The last link of a robot arm tilts in a fork and carries the motor and gearbox that turn the tool. Datum: tilt axis along x, tool axis along z.

- Right: a gearbox output, 148 across, ends at x 68 and is centred over 3 mm. M10 threads every 20 degrees on a 125 circle, from the horizontal; two 10 mm pins at radius 45, 30 degrees either side of straight down.
- Left: bearing, 52 outside, x -78 to -55.
- Below: gearbox flange, 189 across, face at z -145; its 160 body rises 5 mm further. Twelve M8 on a 175 circle, one 6 mm pin on it.
- Above that: a motor 100 square and 190 long, face at z -110, pilot 95 and 4 mm long, four M8 on a 115 circle.
- The fork's arms are at x ±101.
- Peak torque: 2,100 N m in tilt, 1,500 N m at the tool. 100 a year.

Everything hangs on the relation between two axes, so the head is one stiff piece: a plate with two cheeks, sand-cast in ductile iron and milled from four sides. The open U needs no core, and its walls draft by 1.5 degrees from a parting under the plate.

Level with the motor's face the cheeks are milled 106 mm apart, 3 mm clear of the motor on each side, and higher up the draft widens the gap. The plate is 32 mm thick, and a single 3 mm pad on it, 104 mm long and from cheek to cheek, brings the motor to its height. Four small pads under the screws would leave only 1 mm of the motor's 4 mm pilot in its bore, and the plate's top is left as cast, which can be 1 mm out: the motor wouldn't surely be centred. The single pad is cast 2 mm too high and milled flat at z -110, so the whole pilot is held. The mill runs about 1 mm into each cheek, so that no cast ridge is left beside the motor.

Only six of the right-hand threads can be used, three at each side; the next ones lie behind the motor. At 50 kN each and 0.15 friction they grip 6 x 50 x 0.15 x 0.0625 = 2.8 kN m, against 2.1. The two pins add to that. They sit in radial slots, so they don't fight the centring seat.

The left seat is bored right through its cheek, which is 19 mm thick there. The bearing can slide in it at assembly, so the gearbox alone sets the head along the axis.

The model, in CadQuery:

```python
"""Wrist head."""

import math
import cadquery as cq

SEAT_PLAY = 0.1
HUB_PLAY = 0.02
PIN_SLOT_PLAY, PIN_SLOT_ROOM, PIN_SLOT_LEAD = 0.05, 2, 0.5  # across a dowel's slot, along it, and at its mouth
LEAD_IN = 1
DRAFT, STOCK, SEAT_L, PILOT_DEPTH = 1.5, 4, 40, 3
RECESS_D, RECESS_DEPTH = 18, 6  # at the holes by which heavy pieces are screwed to the mill's table
SERVO_PILOT, SERVO_CIRCLE, SERVO_SCREW = 95, 115, 8
REDUCER_BODY, REDUCER_BACK, REDUCER_OUT = 160, 5, 148
REDUCER_CASE, REDUCER_RING = 175, 125  # bolt circles
AXLE_BEARING = (25, 52, 23)
HEAD_R, HEAD_PLATE, HEAD_IN, HEAD_X, HEAD_CHEEKS, HEAD_TOP, HEAD_GRIP = 97, (-145, -110), 51, (-74, 68), (40, 80), 37, 11
AXLE_SEAT = (AXLE_BEARING[1] + HUB_PLAY, -HEAD_X[0] - HEAD_IN)  # across, and through the cheek: the reducer alone sets the head along the tilt axis
HEAD_BOLTS = [a + turn for a in (0, 180) for turn in (-20, 0, 20)]
HEAD_PIN_R, HEAD_PIN_ANGLES = 45, (-60, -120)
PAD_X, PAD_Y = HEAD_IN + 2, 52  # half the motor's pad, which reaches a little into the cheeks


def polar(r, degrees):
    return r * math.cos(math.radians(degrees)), r * math.sin(math.radians(degrees))


def draft_over(length):
    return length * math.tan(math.radians(DRAFT))


def block(x0, x1, y0, y1, z0, z1):
    return cq.Workplane("XY", origin=(x0, y0, z0)).box(x1 - x0, y1 - y0, z1 - z0, centered=False)


def seat(plane, d, depth):
    """A bored seat with its lead-in."""
    lead = cq.Solid.makeCone(d / 2 + LEAD_IN, d / 2, LEAD_IN, plane.origin, plane.zDir * -1)
    return cq.Workplane(plane).circle(d / 2).extrude(-depth).union(cq.Workplane(obj=lead))


def drafted(x0, x1, half, z, height):
    """A cast block that is widest at z and falls off with the draft."""
    width, shrink = abs(x1 - x0), 2 * draft_over(height)
    return (
        cq.Workplane("XY", origin=((x0 + x1) / 2, 0, z))
        .rect(width, 2 * half)
        .workplane(offset=height)
        .rect(width - shrink, 2 * half - shrink)
        .loft(ruled=True)
    )


def slotted(plane, r, angle, d, depth):
    """A reducer is centred by its pilot, and its dowel only clocks it: the dowel's slot points to the plane's origin."""
    width = d + PIN_SLOT_PLAY
    length = width + PIN_SLOT_ROOM
    spot = [polar(r, angle)]
    slot = cq.Workplane(plane).pushPoints(spot).slot2D(length, width, angle).extrude(-depth)
    mouth = (
        cq.Workplane(plane)
        .workplane(offset=-PIN_SLOT_LEAD)
        .pushPoints(spot)
        .slot2D(length, width, angle)
        .extrude(PIN_SLOT_LEAD, taper=-45)
    )
    return slot.union(mouth)


HEAD_PARTING, HEAD_DECK = HEAD_PLATE[0] - STOCK, HEAD_PLATE[1] - 3
HEAD_FACE = HEAD_X[1] + PILOT_DEPTH
HEAD_SHOULDER = HEAD_PLATE[1] + 4  # the cheeks are faced from here up

under = cq.Plane((0, 0, HEAD_PLATE[0]), (1, 0, 0), (0, 0, -1))
right = cq.Plane((HEAD_FACE, 0, 0), (0, 1, 0), (1, 0, 0))
pilot = cq.Plane((HEAD_X[1], 0, 0), (0, 1, 0), (1, 0, 0))
left = cq.Plane((HEAD_X[0], 0, 0), (0, -1, 0), (-1, 0, 0))
bolts = [polar(REDUCER_RING / 2, a) for a in HEAD_BOLTS]

# the casting
height = HEAD_DECK - HEAD_PARTING
body = cq.Workplane(
    obj=cq.Solid.makeCone(
        HEAD_R - 1 + draft_over(height), HEAD_R - 1, height, cq.Vector(0, 0, HEAD_PARTING), cq.Vector(0, 0, 1)
    )
)
lean, slope = draft_over(HEAD_TOP - HEAD_PARTING), draft_over(-HEAD_PARTING)
for way, face, half, r in ((-1, -HEAD_X[0], HEAD_CHEEKS[0], 32), (1, HEAD_FACE, HEAD_CHEEKS[1], 12)):
    low, high = half + slope, half + slope - lean
    side = (
        cq.Workplane("YZ")
        .polyline([(-low, HEAD_PARTING), (low, HEAD_PARTING), (high, HEAD_TOP), (-high, HEAD_TOP)])
        .close()
        .extrude(HEAD_R + 10, both=True)
        .edges("|X and >Z")
        .fillet(r)
    )
    cheek = drafted(way * HEAD_IN, way * (face + 2 + lean), 2 * half, HEAD_PARTING, HEAD_TOP - HEAD_PARTING + 5)
    body = body.union(cheek.intersect(side))
body = body.union(drafted(-PAD_X, PAD_X, PAD_Y, HEAD_DECK - 2, HEAD_PLATE[1] + 4 - HEAD_DECK))  # 2 mm too high, for the mill

# milled faces
body = body.cut(cq.Workplane(under).circle(1.5 * HEAD_R).extrude(3 * STOCK))
body = body.cut(block(2 * HEAD_X[0], HEAD_X[0], -HEAD_R, HEAD_R, HEAD_SHOULDER, HEAD_R))
body = body.cut(block(HEAD_FACE, 2 * HEAD_FACE, -HEAD_R, HEAD_R, HEAD_SHOULDER, HEAD_R))
body = body.cut(block(-PAD_X, PAD_X, -HEAD_R, HEAD_R, HEAD_PLATE[1], HEAD_TOP))  # the motor's pad is milled from above, between the cheeks

# the plate: reducer below, motor above
body = body.cut(seat(under, REDUCER_BODY + SEAT_PLAY, REDUCER_BACK + 1))
body = body.cut(cq.Workplane(under).circle((SERVO_PILOT + SEAT_PLAY) / 2).extrude(HEAD_PLATE[0] - HEAD_PLATE[1]))
# M8 threads at the major diameter, drilled four pitches deeper
for d, depth in ((8, 14), (6.75, 19)):
    body = body.cut(cq.Workplane(under).polarArray(REDUCER_CASE / 2, 15, 360, 12).circle(d / 2).extrude(-depth))
body = body.cut(
    cq.Workplane("XY", origin=(0, 0, HEAD_PLATE[1]))
    .polarArray(SERVO_CIRCLE / 2, 45, 360, 4)
    .circle(SERVO_SCREW / 2)
    .extrude(-SEAT_L)
)

# the cheeks: tilt reducer's output on the right, axle bearing on the left
body = body.cut(seat(right, REDUCER_OUT + SEAT_PLAY, PILOT_DEPTH))
body = body.cut(cq.Workplane(pilot).pushPoints(bolts).circle(11 / 2).extrude(-HEAD_GRIP))
body = body.cut(
    cq.Workplane("YZ", origin=(HEAD_X[1] - HEAD_GRIP - 6, 0, 0)).pushPoints(bolts).circle(18 / 2).extrude(6)
)  # spot faces under heads
body = body.cut(seat(left, *AXLE_SEAT))

# dowel slots
for angle in HEAD_PIN_ANGLES:
    body = body.cut(slotted(pilot, HEAD_PIN_R, angle, 10, HEAD_X[1] - HEAD_IN))
body = body.cut(slotted(under, REDUCER_CASE / 2, 0, 6, 10))

# tooling holes; their screws' heads lie below the face that is milled
floor = HEAD_PLATE[0] + REDUCER_BACK + 1
body = body.cut(cq.Workplane("XY", origin=(0, 0, floor)).rarray(64, 120, 2, 2).circle(9 / 2).extrude(SEAT_L))
recess = (
    cq.Workplane("XZ")
    .polyline([
        (0, floor),
        (RECESS_D / 2, floor),
        (RECESS_D / 2, floor + RECESS_DEPTH),
        (0, floor + RECESS_DEPTH + 0.3 * RECESS_D),
    ])
    .close()
    .revolve(360, (0, 0, 0), (0, 1, 0))
)
for x in (-32, 32):
    for y in (-60, 60):
        body = body.cut(recess.translate((x, y, 0)))

result = body
```
